Design the front film of a lab instrument's console. It covers a display and five keys, and it is splashed with salt buffer and wiped weekly, so nothing may get past it.

Measure from the centre of the recess that takes it: 162.6 x 50.6 at its floor, corner radius 5.3, 1.1 deep in the middle and 0.3 at its left and right ends. A 0.25 mm adhesive layer lies on the recess floor, under your film.

The display's window is 63 x 22, centred 26 to the left, and must stay readable. The keys are 11 mm square with 2 mm corners. One sits 45 to the right, and the other four 14.5 from it, left, right, above and below. Their tops stand 0.8 above the recess floor, with edges rounded 0.8. A fingertip must find each key and press it through the film. Yearly need: 600.

One unbroken sheet of clear, hard-coated polycarbonate does the sealing. At 0.3 mm it still gives under a finger. The outline is 162 x 50 with 5 mm corners, which leaves 0.3 mm all round in the recess. At the recess's shallow ends the film stands about 0.25 mm proud.

The keys stand 0.55 mm above the film's underside, so a flat film would hold them pressed. Each gets a pillow, embossed warm over a tool: 12 mm square at its foot and 0.6 high. That leaves 0.05 mm of air over the key, and the edge can be felt.

The pillow's sides slope at 30 degrees, which stretches the film little. Its flat top is 9.9 mm across and clears the key's flat, 9.4 mm between its rounded edges. Between neighbouring pillows 2.5 mm stays flat for the adhesive. The outline is routed after embossing, on a vacuum plate.

The model, in CadQuery:

```python
"""Overlay. One unbroken clear film over display and keys, so that the console can be splashed and wiped.

The origin is on the film's underside, 33.5 below the recess's centre; x runs right, y up the console and z out of it.
"""

from math import radians, tan
import cadquery as cq

CONSOLE_L = 67
PANEL_V = CONSOLE_L / 2
OVERLAY_L, OVERLAY_W, OVERLAY_R, OVERLAY_T = 162, 50, 5, 0.3
EMBOSS = 12
EMBOSS_H = 0.6
EMBOSS_SLOPE = 30
KEYS_X = 45
KEY = 11
KEY_R = 2
KEY_PITCH = 14.5
KEY_SPOTS = [(0, 0), (KEY_PITCH, 0), (-KEY_PITCH, 0), (0, KEY_PITCH), (0, -KEY_PITCH)]


def pillows(z, grow=0):
    """The five embossed keys, standing on a height."""
    plan = (
        cq.Sketch()
        .push(KEY_SPOTS)
        .rect(EMBOSS + 2 * grow, EMBOSS + 2 * grow)
        .reset()
        .vertices()
        .fillet(KEY_R + (EMBOSS - KEY) / 2 + grow)
        .reset()
    )
    return (
        cq.Workplane("XY", origin=(KEYS_X, PANEL_V, z))
        .placeSketch(plan)
        .extrude(EMBOSS_H, taper=90 - EMBOSS_SLOPE)
    )


PILLOW_GROW = OVERLAY_T * tan(radians(EMBOSS_SLOPE / 2))

result = (
    cq.Workplane("XY", origin=(0, PANEL_V, 0))
    .box(OVERLAY_L, OVERLAY_W, OVERLAY_T, centered=(True, True, False))
    .edges("|Z")
    .fillet(OVERLAY_R)
    .union(pillows(OVERLAY_T, PILLOW_GROW))
    .cut(pillows(0))
)
```
